A carriage pulls itself along a fixed belt. Design the mount that holds its gearmotor and two idlers. Datum: the pulley's axis, and the mount's belt-side face.

The reducer bolts on from behind: 70 mm pilot, four M6 on a 90 mm circle. The idlers stand on the belt side on M8 screws, 44.75 mm to each side and 61 mm below the axis. The carriage's top is 46.5 mm below the axis. Its window is 138 mm wide and ends 17 mm behind the belt-side face. M6 threads in the carriage lie at ±78 and ±90 mm, 8 mm behind that face.

The belt pulls with up to 800 N, 82 mm below the axis. Motor and reducer weigh 4.5 kg and overhang to the rear. The drive must lift out upward as a unit. 300 a year, indoors.

The idlers' axes lie below the carriage's top and the motor sits above it, so the plate has to hang through the window. I mill it from 6061 in one piece, 16 mm thick, which leaves 1 mm to the window's rear edge. The lower part is 112 mm wide and passes through the 138 mm opening. Two ears, 20 mm high, reach out to ±97 mm and stand on the carriage, so four M6 screws from above release the whole drive once the belt is off.

The belt pulls 35 mm below the ears: 800 N x 35 mm = 28 N m. The screw pairs are 168 mm apart, so that adds only about 170 N to a pair.

Pilot bore and idler threads are machined in one plate, which keeps pulley and idlers in line. The reducer's screw heads are sunk 6.4 mm, clear of the pulley, with 9.6 mm of metal left under them. The plate is anodised.

The part in CadQuery (millimetres):

```python
"""Z motor mount. Hangs through the carriage plate by two ears.

The origin lies on the pulley's axis, in the belt-side face. On the machine +y points up and +z (UP in this program) points back to the reducer.
"""

import math
import cadquery as cq

M6_CLEAR, M6_SEAT = 6.6, 11
SUNK = 0.4  # a counterbored head lies this far under the face
FLANGE_T = 15
TUBE_L = 520
BASE_Z = TUBE_L + 2 * FLANGE_T
BASE_H = 318
BASE_TOP_T = 11
BEAM_H = 91
BEAM_Z = BASE_Z + FLANGE_T + BASE_H + BASE_TOP_T
BEAM_TOP = BEAM_Z + BEAM_H
G20_HEIGHT = 30
BLOCK_SEAT = 1
BELT_T = 1.5
PULLEY_D = 46.5
IDLER_D = 40
CLAMP_T = 8
F80_PILOT, F80_CIRCLE, F80_SCREW = 70, 90, 6
LEAD_IN = 0.5
CAR_T = 15
CAR_Z = BEAM_TOP + G20_HEIGHT - BLOCK_SEAT
DECK = CAR_Z + CAR_T
Z_RISE = 61
Z_MOUNT_T = 16
Z_EAR_H = 20
Z_EAR_SCREWS = (-90, -78, 78, 90)
Z_DRIVE_Z = BEAM_TOP + CLAMP_T + BELT_T + IDLER_D / 2 + Z_RISE

deck, low = DECK - Z_DRIVE_Z, -Z_RISE - 12

# A corner's third number is its radius.
half = [
    (56, low, 5),
    (56, deck, 5.5),
    (97, deck, 0),
    (97, deck + Z_EAR_H, 2),
    (60, deck + Z_EAR_H, 6),
    (44, 44, 8),
]
corners = half + [(-x, y, r) for x, y, r in half[::-1]]

mount = cq.Workplane("XY").polyline([(x, y) for x, y, r in corners]).close().extrude(Z_MOUNT_T)
for x, y, r in corners:
    if r:
        mount = mount.edges(cq.selectors.NearestToPointSelector((x, y, Z_MOUNT_T / 2))).fillet(r)

# Reducer seat: pilot bore with a lead-in, and the tapped holes of the idlers
idler_x = PULLEY_D / 2 + BELT_T + IDLER_D / 2
mount = (
    mount.faces(">Z")
    .workplane(origin=(0, 0, Z_MOUNT_T))
    .cskHole(F80_PILOT, F80_PILOT + 2 * LEAD_IN, 90)
    .pushPoints([(-idler_x, -Z_RISE), (idler_x, -Z_RISE)])
    .hole(8)
)

# Reducer screws, their heads sunk in the belt-side face
bolt_square = F80_CIRCLE * math.cos(math.radians(45))
mount = (
    mount.faces("<Z")
    .workplane(origin=(0, 0, 0))
    .rect(bolt_square, bolt_square, forConstruction=True)
    .vertices()
    .cboreHole(M6_CLEAR, M6_SEAT, F80_SCREW + SUNK)
)

# Screws down through the ears
ear_holes = (
    cq.Workplane("XZ", origin=(0, deck + Z_EAR_H, 0))
    .pushPoints([(x, Z_MOUNT_T / 2) for x in Z_EAR_SCREWS])
    .circle(M6_CLEAR / 2)
    .extrude(Z_EAR_H)
)

result = mount.cut(ear_holes)
```
